- Holds a tray of electronics above the floor plate of a mobile robot. Four to a robot, 2,000 a year.
- Datum: top of the floor plate. The plate is 3 mm thick with 6.6 mm holes; the tray's underside is at 140 mm, and its holes are 7 mm.
- M6 screws, 12 mm long, come from below through the plate and from above through the 1.5 mm tray.
- Tray and boards weigh 1.5 kg together; allow for jolts of 3 g sideways.
- A motor driver's case comes within 17 mm of the pillar's axis.
- Dry space inside a closed steel base.

A jolt puts 1.5 × 9.81 × 3/4 = 11 N on the top of each pillar, or 1.5 N m at its foot. A 12 mm rod with an M6 thread in it sees about 10 MPa there, so strength is no issue. The diameter is there to leave a seat round the thread: 2.2 mm of flat between the 6.6 mm mouth and the edge's chamfer. It also stays 11 mm clear of the driver.

Drawn 6061 bar is already round and to size, so it only needs cutting, facing to 140 mm, drilling and tapping. Both ends are alike and it can't go in upside down. The threads are 14 mm deep in 17 mm holes. The lower screw engages 9 mm, one and a half diameters, which is enough in aluminium, and the upper one 10.5. Chamfers of 0.5 mm take off the burr.

The model, in CadQuery:

```python
"""Pillar."""

import cadquery as cq

TAP_DEPTH, DRILL_DEPTH, MOUTH_D, BREAK = 14, 17, 6.6, 0.5  # blind M6 holes and chamfers
TAPPED_M6 = [(0, DRILL_DEPTH), (2.5, DRILL_DEPTH), (2.5, TAP_DEPTH), (3, TAP_DEPTH), (3, MOUTH_D / 2 - 3), (MOUTH_D / 2, 0)]
PILLAR_D, PILLAR_L = 12, 140  # diameter and length; this long, it lifts the boards and their plugs to where a hatch in the base's rear wall gives access

tapped_hole = (
    cq.Workplane("XZ")
    .polyline([*TAPPED_M6, (0, 0)])
    .close()
    .revolve(360, (0, 0), (0, 1))
)

rod = (
    cq.Workplane("XY")
    .circle(PILLAR_D / 2)
    .extrude(PILLAR_L)
    .faces("|Z")
    .edges()
    .chamfer(BREAK)
    .cut(tapped_hole)
    .cut(tapped_hole.mirror("XY").translate((0, 0, PILLAR_L)))
)

result = rod
```
